A bench microplate reader counts photons in a dark chamber. This part is the chamber's floor and sides, and the base of the whole instrument. Datum: x from the middle, y rearward with the front seam at -160, heights from the bench; all in mm.

- Floor: underside at 19.5. It carries 15 kg on four M4 feet at x ±94, y -138 and 172.
- Two chamber walls, 267 wide and 8 thick, stand on it at y -154.5 and 156.5, with M4 threads at x ±55. Foam 3 thick, squeezed to 2, seals their ends.
- The chamber's lid ends at height 105.
- Hood lips below: M4 at x ±124, y -105 and 100.
- Front frame, 1.5 thick, from y -160 to -158.5: a notch in its foot, 132 wide and up to height 21.5, lets in a tab of the floor.
- Rear panel at y 196: M3 at x ±45, height 34.
- Side braces: M4 studs at y -61.25 and 98.75, height 75.
- Inside, M3: pan (±35, -133 and 23), detector (±16, -33), cable tray (-55.5 and -65.5, -9; -70, -115).
- 1,000 a year.

The floor has to carry 15 kg and keep the detector under its beam, so I take 1.5 mm steel, laser cut and bent. Aluminium of that thickness would save about 1.2 kg but be a third as stiff. Black powder coat keeps stray light down.

The sides fold up to height 105, level with the top of the lid, so the foam can seal the lid's edges too. They stand 271 mm apart inside: 267 for the walls and 2 mm of squeezed foam at each end. The walls close the chamber at front and rear, so the folded corners can stay open and need no welding. At the rear a flange only 130 mm wide takes the panel.

An M4 thread cut in 1.5 mm sheet would have two turns, so the holes are sized for clinch nuts, standoffs and studs. The wall screws pass through 5 mm holes into the walls. The hood's nut holes end 7 mm before the bends, where the sheet is flat.

The part in CadQuery (millimetres):

```python
"""Tub. x and y are the brief's; z starts at the floor's underside, 19.5 above the bench."""

import math

import cadquery as cq

Z = cq.Vector(0, 0, 1)
CLINCH = {3: (4.2, 6.3, 1.5), 4: (5.4, 7.9, 2)}  # shank, body, height
BOTTOM = 18
SEAM = -160
PANEL_Y = 196
SHEET = 1.5
UNDER = BOTTOM + SHEET
FEET = [(x, y) for x in (-94, 94) for y in (-138, 172)]
HOOD_HOLES = [(x, y) for x in (-124, 124) for y in (-105, 100)]
BRACE_Y = (SEAM + SHEET + PANEL_Y) / 2
BRACE_STUDS = [(u, 75) for u in (-80, 80)]
TUB_W = 274
TUB_FLANGE = (130, 45)
WALL_T, FRONT_WALL_Y, REAR_WALL_Y = 8, SEAM + SHEET, 152.5
DECK_Z, DECK_T = 99, 6
DECK_TOP = DECK_Z + DECK_T
WALL_YS = (FRONT_WALL_Y + WALL_T / 2, REAR_WALL_Y + WALL_T / 2)
WALL_FOOT_XS = (-55, 55)
HEATER_Y = -55
PAN_HOLES = [(x, HEATER_Y + y) for x in (-35, 35) for y in (-78, 78)]
CHAIN_X = -102.5
CHAIN_R = 28
LINK_YS = (6, -18)
LINK_HOLES = [(x, 9) for x in (9, 19)]
TRAY_HOLES = [(CHAIN_X + 2 * CHAIN_R - x, LINK_YS[1] + y) for x, y in LINK_HOLES] + [(-70, -115)]
AXIS_Y = -65
ABS_Y = 32
DIODE_HOLES = [(x, AXIS_Y + ABS_Y) for x in (-16, 16)]
PANEL_LOW = [(x, 34) for x in (-45, 45)]


def flange(start, end, height):
    """Folds the sheet up on the left of an edge, at an inside radius of one thickness."""
    start, end = cq.Vector(*start), cq.Vector(*end)
    along = end - start
    outer, inner = 2 * SHEET, SHEET
    c = math.sqrt(0.5)
    return (
        cq.Workplane(cq.Plane(origin=start, xDir=Z.cross(along), normal=along))
        .moveTo(0, 0)
        .threePointArc((outer * c, outer - outer * c), (outer, outer))
        .lineTo(outer, height)
        .lineTo(inner, height)
        .lineTo(inner, outer)
        .threePointArc((inner * c, outer - inner * c), (0, SHEET))
        .close()
        .extrude(along.Length)
    )


def floor_holes(d, points):
    return cq.Workplane("XY").pushPoints(points).circle(d / 2).extrude(SHEET)


half, rear, tab = TUB_W / 2 - 2 * SHEET, PANEL_Y - 2 * SHEET, TUB_FLANGE[0] / 2
front = FRONT_WALL_Y + 0.5

floor = cq.Workplane("XY", origin=(0, front, 0)).box(
    2 * half, rear - front, SHEET, centered=(True, False, False)
)
front_tab = cq.Workplane("XY", origin=(0, SEAM + 0.5, 0)).box(
    2 * tab, -(SEAM + 0.5), SHEET, centered=(True, False, False)
)
brace_holes = (
    cq.Workplane("YZ")
    .pushPoints([(BRACE_Y + u, z - UNDER) for u, z in BRACE_STUDS])
    .circle(4 / 2)
    .extrude(TUB_W / 2, both=True)
)
panel_holes = (
    cq.Workplane("XZ", origin=(0, PANEL_Y, 0))
    .pushPoints([(x, z - UNDER) for x, z in PANEL_LOW])
    .circle(CLINCH[3][0] / 2)
    .extrude(SHEET)
)

result = (
    floor.union(front_tab)
    .union(flange((-half, front), (-half, rear), DECK_TOP - UNDER))
    .union(flange((half, rear), (half, front), DECK_TOP - UNDER))
    .union(flange((-tab, rear), (tab, rear), TUB_FLANGE[1] - UNDER))
    .cut(floor_holes(CLINCH[4][0], FEET + HOOD_HOLES))
    .cut(floor_holes(CLINCH[3][0], PAN_HOLES + DIODE_HOLES + TRAY_HOLES))
    .cut(brace_holes)
    .cut(panel_holes)
    .cut(floor_holes(5, [(x, y) for x in WALL_FOOT_XS for y in WALL_YS]))
)
```
